A robot's hollow arm has openings through which a fitter reaches the cable clamps inside. Each opening is 120 × 76 mm with 30 mm corner radii, in the middle of a flat cast face of 159 × 115 mm. The face has four M6 threads, 12 mm deep, at ±63 and ±41 mm from the centre. Design the lid. It keeps hands and falling product out of the arm, carries no load beyond a knock, and comes off only for cable work. The hall is dusty. 400 lids are needed a year.

Nothing loads this lid, so a flat sheet does the job. I take 3 mm S235, laser-cut complete with its holes and painted; it needs no bending or machining.

The outline is 156 × 112 mm. That stays about 1.5 mm inside the cast face all round, and it overlaps the opening by 18 mm on every side. The corners have a 24 mm radius, which still leaves 8 mm of metal outside each screw hole.

The holes are 6.6 mm for M6, enough play for threads cut in a casting. There is no gasket: the wide flat overlap stops product and coarse dust, and only clamped cables lie behind it.

The model, in build123d:

```python
"""Hand hole cover."""

from functools import cache
from build123d import *

CLEAR = {3: 3.4, 4: 4.5, 5: 5.5, 6: 6.6, 8: 9, 10: 11, 12: 13.5, 16: 17.5, 20: 22}  # clearance holes
CENTRE = [(0, 0)]


def corners(x, y, centre=(0, 0)):
    return [(centre[0] + i * x, centre[1] + j * y) for i, j in ((1, 1), (-1, 1), (-1, -1), (1, -1))]


PORT_COVER_T = 3
HAND_COVER = (156, 112, 24)
HAND_SCREWS = corners(63, 41)


def up(z, points=CENTRE, frame=Location()):
    """Places on a face that looks along +z."""
    return [frame * Pos(x, y, z) for x, y in points]


def disc(d, z0, z1, at=(0, 0)):
    return Solid.make_cylinder(d / 2, abs(z1 - z0), Plane((*at, min(z0, z1))))


def drill(places, d, depth):
    """Holes into the face at each place."""
    add([place * disc(d, -depth, 0.5) for place in places], mode=Mode.SUBTRACT)


@cache
def make_hand_cover():
    with BuildPart() as cover:
        with BuildSketch():
            RectangleRounded(*HAND_COVER)
        extrude(amount=PORT_COVER_T)
        drill(up(PORT_COVER_T, HAND_SCREWS), CLEAR[6], PORT_COVER_T)
    return cover.part


result = make_hand_cover()
```
